Each channel of an eight-channel pipette has its own piston, and its diameter sets the volume. It should sweep 300 µL in 15 mm, plus 0.5% for the air cushion.

The piston hangs by a head in a bar, at 9 mm pitch. Heights are from the surface the head rests on. The bar's floor is 1.3 mm thick with a 5.22 mm slot, and its roof is 2.4 mm up. A spring clip needs 1 mm under that roof and presses the head down with 3 N. Its free fingers hang 0.22 mm lower, and the piston must push under them sideways.

At rest, an O-ring of 4.8 mm bore and 0.8 mm cord is centred 29.2 mm down. The cylinder is 5.2 mm in diameter at its narrowest and starts to close 50.3 mm down. It is sprung, and pressing a tip on can lift it and the O-ring by 1 mm. The piston travels 18 mm down and may rise 0.25 mm, always through the seal. Seal drag should stay near 0.3 N. The piston is autoclaved in place at 121 °C. Make 160,000 a year.

Sweeping 301.5 µL in 15 mm takes 20.1 mm², which is a diameter of 5.06 mm. Grinding sets that size, and polishing keeps the seal's drag low. The material is 316 stainless, for the steam.

At 160,000 a year the head is upset from wire, because turning it would cut away a 7 mm bar along the whole shank. It is 7 mm across and overlaps the slot by 0.9 mm a side. Its 1.4 mm height is what the clip leaves of the 2.4 mm. A bevel round the top, 0.5 mm wide and 0.35 mm high, reaches below the fingers' free height, so the head lifts them as it slides in.

Below the head the piston is 31.4 mm long. At rest it reaches 2.2 mm past the middle of the seal, and at full travel it stops 50.3 − 18 − 31.4 = 0.9 mm short of where the cylinder closes. With the cylinder lifted 1 mm it ends 0.1 mm past that point, where the bore is still 5.09 mm wide and the tapered end clears it. The lower end tapers to 4.56 mm, smaller than the O-ring's bore, so it opens the ring without cutting it.

The model, in FreeCAD:

```python
"""Piston. The bevel on its head lifts the spring clip's fingers as it slides into the bar.

Z runs up from the piston's lower end; the surface the head rests on is at Z = 31.4.
"""

import FreeCAD as App
import Part
from FreeCAD import Vector

piston_d = 5.06
piston_len = 31.4
piston_head_d = 7
piston_head_h = 1.4
piston_lead_in = (0.5, 0.35)


def revolved(*corners):
    """Revolves an outline of (diameter, height) corners about Z."""
    points = [Vector(d / 2, 0, z) for d, z in corners]
    outline = Part.Face(Part.makePolygon(points + points[:1]))
    return outline.revolve(Vector(0, 0, 0), Vector(0, 0, 1), 360)


top, (wide, high) = piston_len + piston_head_h, piston_lead_in
piston = revolved(
    (0, 0),
    (piston_d - 0.5, 0),
    (piston_d, 0.5),
    (piston_d, piston_len),
    (piston_head_d, piston_len),
    (piston_head_d, top - high),
    (piston_head_d - 2 * wide, top),
    (0, top),
)

result = piston
Part.show(result)
```
